A robot's rear squeegee blade is a strip of rubber, 3 mm thick, that stands on the floor and reaches up to 59 mm. It lies against a steel rail that spans from 22 to 60 mm above the floor. Your part holds the blade on that rail from behind and lets it be changed.

Seen from above, the blade's outer face has R703 over ±13°, then 5 mm straight, then R118 up to ±76°. The rail runs on straight for 8 mm past that, the blade for 40 mm. The rail has M4 threads 42 mm above the floor, square to the curve, at 0, ±8, ±30 and ±64°.

The blade must seal along its whole length and bend freely below the rail while it is dragged over wet, gritty floors. A plate overhead has its underside at 60 mm. Quantity: 1,000 a year.

Rubber held only by screw heads would bulge between them and leak. The screws are up to about 100 mm apart, so a continuous strap has to spread their force. It is a strip 36 mm high and 1.5 mm thick: thin enough to roll to the curve and to be drawn snugly against the rubber, stiff enough on edge not to sag.

The lower edge is level with the rail's, at 22 mm. The blade then bends from the same line whichever way it is dragged, with 22 mm free. The upper edge, at 58 mm, stays 2 mm clear of the plate overhead.

The strap is laser-cut flat with its seven 4.5 mm holes, then rolled to the bow. The half millimetre of play takes up scatter from rolling. It ends with the rail, and the blade's tips run on free. Stainless 304 with powder coat stands grit and detergent.

The model, in CadQuery:

```python
"""Rear strap."""

import math
import cadquery as cq

REAR_BOW = (168, 700, 13, 115, 76)
BOW_FLAT = 5
REAR_STATIONS = (-64, -30, -8, 0, 8, 30, 64)  # screws, by the angle along the bow
BAR_LOW = 60
RAIL_LOW = 22
BLADE_T = 3
STRAP_T = 1.5
STRAP_SCREW_Z = 42


def sin(degrees):
    return math.sin(math.radians(degrees))


def cos(degrees):
    return math.cos(math.radians(degrees))


def bow_point(bow, angle, out, run=0):
    """The point out behind a bow where it has turned by angle, and run further along its tangent."""
    x, r1, a1, r2, _ = bow
    a, side = abs(angle), math.copysign(1, angle)
    if a <= a1:
        cx, cy, r = x - r1, 0, r1
    else:
        cx, cy, r = x - r1 + (r1 - r2) * cos(a1) - BOW_FLAT * sin(a1), (r1 - r2) * sin(a1) + BOW_FLAT * cos(a1), r2
    return (cx + (r + out) * cos(a) - run * sin(a), side * (cy + (r + out) * sin(a) + run * cos(a)))


def bow_edges(outline, bow, out, tail, s):
    """Draw along a bow from the tail on side s, where the outline stands, to the tail on the other side."""
    a1, a2 = s * bow[2], s * bow[4]
    middle = (a1 + a2) / 2
    return (
        outline
        .lineTo(*bow_point(bow, a2, out))
        .threePointArc(bow_point(bow, middle, out), bow_point(bow, a1, out, BOW_FLAT))
        .lineTo(*bow_point(bow, a1, out))
        .threePointArc(bow_point(bow, 0, out), bow_point(bow, -a1, out))
        .lineTo(*bow_point(bow, -a1, out, BOW_FLAT))
        .threePointArc(bow_point(bow, -middle, out), bow_point(bow, -a2, out))
        .lineTo(*bow_point(bow, -a2, out, tail))
    )


bow = REAR_BOW
out = BLADE_T
t = STRAP_T
z = (RAIL_LOW, BAR_LOW - 2)
tail = 8
hole = 4.5

outline = cq.Workplane("XY", origin=(0, 0, z[0])).moveTo(*bow_point(bow, -bow[4], out, tail))
outline = bow_edges(outline, bow, out, tail, -1)
outline = outline.lineTo(*bow_point(bow, bow[4], out + t, tail))
outline = bow_edges(outline, bow, out + t, tail, 1)
strip = outline.close().extrude(z[1] - z[0])

for a in REAR_STATIONS:
    plane = cq.Plane(
        origin=(*bow_point(bow, a, out - 1), STRAP_SCREW_Z),
        xDir=(0, 0, 1),
        normal=(cos(a), sin(a), 0),
    )
    strip = strip.cut(cq.Workplane(plane).circle(hole / 2).extrude(t + 2))

result = strip
```
